This part closes the back of a robot's elbow housing and carries one end of a fast shaft. The datum is the shaft's axis on the housing's rim: x right, y up, z outward.

- Housing rim: x ±52, y −55 to 79; opening x ±36, y −41 to 71; M5 threads at (±43, 67) and (±43, −41); 6 mm pins at (±43.5, −10).
- Shaft bearing 25 × 37 × 7 mm, true to the axis, at 5,000 rpm.
- A motor 40 mm square passes through at (0, 47.4), with a lead of 6 mm at most at x ±30. Its plate is held by M4 screws at (±29, 36.4) and (±29, 58.4).
- Seven lines come out round (0, −35), two of them turning up to the sides.
- A cover, 103 × 130 mm with 20 mm corners and a 3 mm wall, is held at (±34, 9); a sheet guard at (±34, −37). Both use M4.
- Belt pull about 100 N. 1,500 a year.

What matters is the bearing's place: it must share an axis with a gear deep inside the housing. So this is a milled plate, with the bearing bore and both pin holes cut in one set-up. 6061-T6 machines fast and is stiff enough for a 100 N belt pull.

The plate is 103 × 130 mm, just inside the housing's rim, and 9.5 mm thick. That holds the 7 mm bearing and gives the M4 screws of motor plate, cover and guard at least 1.5 diameters of thread. The bearing's bore is 0.02 mm over size, for retaining compound.

The four M5 heads are sunk 5 mm. Standing proud they would foul the cover's rounded corners.

A 46 mm square window passes the motor, and slots beside it pass the leads, so the motor can be changed with the plate in place. Below the shaft a 56 × 14 mm window with two slanting branches lets out the harness.

The part in FreeCAD (millimetres):

```python
"""Bulkhead. z = 0 is the housing's rim and z points outward, as in the brief; x and y are turned half round from the brief's, so that x points left and y down."""

import FreeCAD as App
import Part
from FreeCAD import Vector

CLEARANCE = {3: 3.4, 4: 4.5, 5: 5.5, 6: 6.6, 8: 9, 10: 11, 12: 13.5, 16: 18}
COUNTERBORE = {3: 6.5, 4: 8, 5: 10, 6: 11, 8: 15, 10: 18, 12: 20, 16: 33}
PRESS = 0.02  # of the diameter, between a ring or dowel and the seat that it is pressed or glued into
LEAD = 0.5  # lead-in chamfer of bores and shaft ends


def corners(width, height):
    return [(u * width / 2, v * height / 2) for u, v in ((1, 1), (-1, 1), (-1, -1), (1, -1))]


DOWEL = (6, 16)
CASE_W = 104
CASE_R = 8
BULKHEAD_T, BULKHEAD_MID, BULKHEAD_SIZE = 9.5, -13, (CASE_W - 1, 130)
# sets of screws: (spots, size), with the grip where the holes are clear
BULKHEAD_SCREWS = ([(u, v + BULKHEAD_MID) for u, v in corners(86, 108)], 5, BULKHEAD_T - 5)
BULKHEAD_DOWELS = [(u, 10) for u in (-43.5, 43.5)]  # a round one and a diamond pin put the rear bearing on the gear's axis
LEAD_WINDOW = ((0, 35), (56, 14))
MOTOR_WINDOW = 46
MOTOR_LEAD_U, MOTOR_LEAD_SLOT, LEAD_BRANCH = 30, 10, ((23, 33), (32, 17))  # the slots; the branches of the window for the two lines that turn up to the sides
REAR_BEARING = (25, 37, 7)
CAP_SCREWS = ([(u, BULKHEAD_MID + 4) for u in (-34, 34)], 4)
SHIELD_SCREWS = ([(u, 37) for u in (-34, 34)], 4)
SPAN4 = 47.4
PLATE_SCREWS = ([(-v, u - SPAN4) for u, v in corners(22, 58)], 4)


def rounded_block(width, height, radius, v):
    """A block as thick as the bulkhead, centred on (0, v), with rounded upright edges."""
    block = Part.makeBox(width, height, BULKHEAD_T, Vector(-width / 2, v - height / 2, 0))
    return block.makeFillet(radius, [e for e in block.Edges if e.BoundBox.ZLength > BULKHEAD_T / 2])


def slot(start, end, width):
    """A slot's cutter, from one end's centre to the other's."""
    a, b = Vector(*start, 0), Vector(*end, 0)
    along = (b - a).normalize() * (width / 2)
    side = Vector(-along.y, along.x, 0)
    outline = Part.Wire([
        Part.LineSegment(a - side, b - side).toShape(),
        Part.Arc(b - side, b + along, b + side).toShape(),
        Part.LineSegment(b + side, a + side).toShape(),
        Part.Arc(a + side, a - along, a - side).toShape(),
    ])
    return Part.Face(outline).extrude(Vector(0, 0, BULKHEAD_T))


def holes(spots, diameter, bottom=0):
    """Cylinders from the given height up to the bulkhead's outer face."""
    return [Part.makeCylinder(diameter / 2, BULKHEAD_T - bottom, Vector(u, v, bottom)) for u, v in spots]


def sink(diameter):
    """The cutters of a bore through the bulkhead, with its lead-in."""
    r = diameter / 2
    return [
        Part.makeCylinder(r, BULKHEAD_T),
        Part.makeCone(r, r + LEAD, LEAD, Vector(0, 0, BULKHEAD_T - LEAD)),
    ]


def clear(screws):
    """Clearance holes, counterbored from the heads' seats up."""
    spots, size, grip = screws
    return holes(spots, CLEARANCE[size]) + holes(spots, COUNTERBORE[size], grip)


def lead_window():
    """The bulkhead's window for the harness's leads, with its two branches."""
    (u, v), (length, width) = LEAD_WINDOW
    (u0, v0), (u1, v1) = LEAD_BRANCH
    reach = (length - width) / 2
    window = [slot((u - reach, v), (u + reach, v), width)]
    for side in (1, -1):
        window.append(slot((side * u0, v0), (side * u1, v1), MOTOR_LEAD_SLOT))
    return window


cutters = [
    rounded_block(MOTOR_WINDOW, MOTOR_WINDOW, 5, -SPAN4),
    slot((-MOTOR_LEAD_U, -SPAN4), (MOTOR_LEAD_U, -SPAN4), MOTOR_LEAD_SLOT),
]
cutters += lead_window()
cutters += holes(BULKHEAD_DOWELS, DOWEL[0])
cutters += sink(REAR_BEARING[1] + PRESS)
cutters += clear(BULKHEAD_SCREWS)
for spots, size in (PLATE_SCREWS, CAP_SCREWS, SHIELD_SCREWS):
    cutters += holes(spots, size)  # tapped through the wall

plate = rounded_block(*BULKHEAD_SIZE, CASE_R, BULKHEAD_MID)
for cutter in cutters:
    plate = plate.cut(cutter)

result = plate.removeSplitter()
Part.show(result)
```
